A small PP battery case hangs edge on inside a lamp and needs a closure that a user removes by hand to change three AA cells. Datum: centre of the case's rim, y toward its hanging eye.

- Rim outside: 51.0 x 77.4 mm, corners 2 mm; the walls draw in by 1 degree going down.
- Each long side has a ledge at y -5.75, facing down, 4 mm below the rim, 1 mm deep and 7.6 mm wide.
- The eye is 7 mm wide, flush with the rim, at the +y end. A 1.2 mm cord rises from it at y 42.
- Contents reach to 0.3 mm below the rim.
- LED beads stand 3.5 mm out from the walls, starting 10.7 mm below the rim.
- It must stay on when the lamp is knocked, and come off without tools.
- Case and closure together pass a narrow opening: add 3 mm to the depth at most.
- Dry room; 20,000 a year.

The closure must snap on and off many times, which suits PP, moulded like the case it fits. The plate is 1.5 mm thick and rests on the rim. A 2 mm skirt with 0.25 mm of play per side locates it, and is left open 8 mm wide for the eye. The plate ends at y 40.4, short of the cord.

Two hooks, 12 mm wide, reach 7.2 mm below the rim and so end above the LED beads. Each has a 6 mm wide barb that catches 0.9 mm under its ledge, with 0.3 mm of play below it. A 30 degree lead-in pushes the hooks apart as the lid goes on.

The barbs are undercuts. Windows through the plate above them let the mould form them from the top, so it needs no slides.

The hooks are short and therefore stiff. Each is estimated to let go at 10 to 20 N, which has to be tested.

CAD program (CadQuery, mm):

```python
"""Lid, in place on the case: z = 0 is the case's underside, and the centre of its rim lies at (0, BOX_Y, BOX_H)."""

from math import radians, tan
import cadquery as cq

CELL_L = 50.3
STRIP = 0.4
SPRING_L = 6
DIMPLE_H = 0.6
WALL, OUTER_WALL, DRAFT = 1.5, 1.8, 1
ROOM_W, BAY_L, HEAD_L = 46.8, CELL_L + SPRING_L + DIMPLE_H + 2 * STRIP, 14
BOX_W, BOX_L, BOX_H, BOX_R = ROOM_W + 2 * OUTER_WALL, BAY_L + WALL + HEAD_L + 2 * OUTER_WALL, 16.5, 2
BOX_Y = (HEAD_L + WALL) / 2
EYE = 4
LEDGE = 1
LEDGE_Y = 2
LEDGE_Z = 12.5
SKIRT, SKIRT_H, PLAY = 1.5, 2, 0.25
LIFT = 0.3  # play under the ledges and over the case's contents
HOOK_W, HOOK_Z, BARB_W, BARB = 12, 9.3, 6, 0.9  # a hook lets go with 10 to 20 N


def box_half_width(z):
    return BOX_W / 2 + z * tan(radians(DRAFT))


BARB_TIP, BARB_ROOT, BARB_Z = box_half_width(LEDGE_Z) - BARB, box_half_width(2 * BOX_H - HOOK_Z) + PLAY, LEDGE_Z - LIFT


def barb_windows():
    """Room above the barbs, through which the mould forms them."""
    return (
        cq.Workplane("XZ", origin=(0, LEDGE_Y, 0))
        .polyline([(BARB_TIP, BARB_Z), (BARB_ROOT, BARB_Z), (BARB_ROOT + 0.15, BOX_H + WALL), (BARB_TIP - LEDGE, BOX_H + WALL)])
        .close()
        .extrude(BARB_W / 2, both=True)
        .mirror("YZ", union=True)
    )


inside_w = 2 * (box_half_width(BOX_H) + PLAY)
inside_l = inside_w + BOX_L - BOX_W
under = cq.Workplane("XY", origin=(0, BOX_Y, BOX_H))
outline = cq.Sketch().rect(inside_w + 2 * SKIRT, inside_l + 2 * SKIRT).vertices().fillet(BOX_R + SKIRT)
inside = cq.Sketch().rect(inside_w, inside_l).vertices().fillet(BOX_R)

lid = under.placeSketch(outline).extrude(WALL, taper=DRAFT).faces(">Z").edges().fillet(0.6)

# skirt, open for the eye
skirt = (
    under.placeSketch(outline)
    .extrude(-SKIRT_H, taper=DRAFT)
    .cut(under.placeSketch(inside).extrude(-SKIRT_H))
    .cut(under.moveTo(0, BOX_L / 2).rect(EYE + 2 * WALL + 1, 2 * EYE).extrude(-SKIRT_H))
)

# hooks
hooks = (
    cq.Workplane("XY", origin=(0, LEDGE_Y, BOX_H))
    .rarray(inside_w + SKIRT, 1, 2, 1)
    .rect(SKIRT, HOOK_W)
    .extrude(HOOK_Z - BOX_H, taper=DRAFT)
)

# barbs with a 30 degree lead-in; a thumbnail lifts them off their ledges
crest = HOOK_Z + (BARB_ROOT - BARB_TIP) / tan(radians(30))
barbs = (
    cq.Workplane("XZ", origin=(0, LEDGE_Y, 0))
    .polyline([(BARB_ROOT, HOOK_Z), (BARB_ROOT, BARB_Z), (BARB_TIP, BARB_Z), (BARB_TIP, crest)])
    .close()
    .extrude(BARB_W / 2, both=True)
    .mirror("YZ", union=True)
)

result = lid.union(skirt).union(hooks).union(barbs).cut(barb_windows())
```
